Please design the visible link between a pendant's swivel and its hanging rod. Heights are below the centre of the swivel's ball.

From above comes a hollow stud: M10 × 1 from 13 to 24 mm, then a plain nose 8.8 mm across that ends at 27 mm. It must be screwed up tight so that it never works loose. Below is a steel rod, 16 mm across, tapped M13 × 1 to a depth of 17 mm. The fitter unscrews that joint on site to change the drop.

A 5 mm wire sleeve runs down the middle, through a 7 mm bore in the stud. The swivel's body is 16 mm across and ends at 10 mm; the link leans 15 degrees any way beneath it, swings up to 90 degrees to one side, and must not touch it. It carries 320 N in the load test and 2.5 N·m of twist. Dry room, brass-coloured surroundings, 1,500 a year.

Both threads, the shoulder and the visible surface can come from one turned piece, so I use free-cutting brass C360, lacquered. It needs no plating to match its surroundings.

The body is 20 mm across and 22 mm high, with a rounded top edge. Its top lies at the start of the stud's thread, 3 mm below the swivel's body. That body's lower edge is √(8² + 10²) = 12.8 mm from the ball's centre, so a top face 13 mm from it stays clear at every angle.

The upper hole is tapped M10 × 1 for 12.5 mm and goes on at 9 mm to a flat floor 14 mm down. The stud's nose lands on this floor, so the joint is tightened face to face and not on the last turns of thread. Tightness alone won't keep it: both threads are right-handed, so a fitter who unscrews the rod also turns the collar off the stud, whose seat is the smaller of the two. The stud therefore goes in with permanent thread lock, and the rod with a removable kind.

Below is an M13 × 1 spigot, 15 mm long, which stops short of the end of the rod's thread. A 2 mm relief lets the shoulder close on the rod. The relief is the weakest section, at 11.6 mm outside and 7 mm inside: 320 / 67 mm² = 4.8 MPa.

The model, in FreeCAD:

```python
"""Collar. z = 0 is its shoulder on the rod, 35 mm below the ball's centre, and z points up."""

import FreeCAD as App
import Part
from FreeCAD import Vector

M10, M13, FINE = 10, 13, 1
WIRE_BORE = 7
RELIEF = 2
COLLAR_H = 22
SPIGOT_L = 15
STUD_THREAD, STUD_L = 11, 14  # in the collar: the stud's plain nose is screwed down tight on the hole's flat floor
COLLAR_TAP = STUD_THREAD + 1.5 * FINE
COLLAR = [(5.8, -SPIGOT_L), (M13 / 2, 0.7 - SPIGOT_L), (M13 / 2, 0), (9.5, 0), (10, 0.5), (10, COLLAR_H)]


def bore(diameter, depth):
    return Part.makeCylinder(diameter / 2, depth, Vector(0, 0, COLLAR_H - depth))


outline = [(0, -SPIGOT_L), *COLLAR, (0, COLLAR_H), (0, -SPIGOT_L)]
profile = Part.Face(Part.makePolygon([Vector(x, 0, z) for x, z in outline]))
collar = profile.revolve(Vector(0, 0, 0), Vector(0, 0, 1), 360)
collar = collar.makeFillet(1, [e for e in collar.Edges if e.BoundBox.ZMin > COLLAR_H - 0.1])

relief = Part.makeCylinder(M13, RELIEF, Vector(0, 0, -RELIEF)).cut(
    Part.makeCylinder(COLLAR[0][0], RELIEF, Vector(0, 0, -RELIEF))
)

result = (
    collar.cut(relief)
    .cut(bore(WIRE_BORE, COLLAR_H + SPIGOT_L))
    .cut(bore(M10, COLLAR_TAP))  # M10 x 1
    .cut(bore(M10 - FINE, STUD_L))
    .removeSplitter()
)
Part.show(result)
```
